A blow moulding machine's columns stand on two welded base frames, one on each side of its bed. This part joins one frame to the bed and lets it come off for transport.

Measured along the bed's side from the die's axis:
- The bed offers two flat pads, 560 mm wide and 200 mm high, centred at ±1275 mm.
- Each pad has two M24 threads at mid-height, 240 mm to either side of its centre.
- Two box beams of the frame, 400 mm wide and 200 mm high, end on this part at ±1275 mm.
- The frame has its own feet under the columns. The joint keeps it square and takes up to 20 kN sideways.
- The columns' seats on the frame must come out true to the bed.
- Indoor use, painted; 80 a year.

Two separate end plates would let the beams spread or twist during welding. One bar, 3110 mm long, 200 mm high and 30 mm thick, ties both together and covers both pads.

It is cut from S235 plate, which welds readily to the beams. Welding pulls it out of flat, so the blank has 5 mm extra on the bed side. After stress relief that face is milled in the same set-up as the column seats, which makes them true to each other.

The four 26 mm holes are also left until then, so they match the pads' M24 threads. They lie 40 mm outside the beams' walls. A 36 mm hexagon head still leaves about 19 mm to the wall for the weld. Four M24 screws clamp the joint, and friction carries the 20 kN.

The part in OpenSCAD (millimetres):

```openscad
// Sill flange.

$fn = 96;
eps = 0.1;

CLEAR_24 = 26;  // clearance hole for M24
COLUMN_X = 1275;
SILL_BOX = [400, 200, 10];
SILL_FLANGE = [560, 30, SILL_BOX[1]];
SILL_BOLTS = 480;  // the two sill frames unbolt, so that the bed fits a planer mill and a lorry

wide = SILL_FLANGE[0];
thick = SILL_FLANGE[1];
high = SILL_FLANGE[2];

module sill_bolts() {
    for (s = [-1, 1], i = [-1, 1])
        translate([s * COLUMN_X + i * SILL_BOLTS / 2, 0, 0])
            rotate([90, 0, 0])
                cylinder(d = CLEAR_24, h = thick + 2 * eps, center = true);
}

difference() {
    cube([2 * COLUMN_X + wide, thick, high], center = true);
    sill_bolts();
}
```
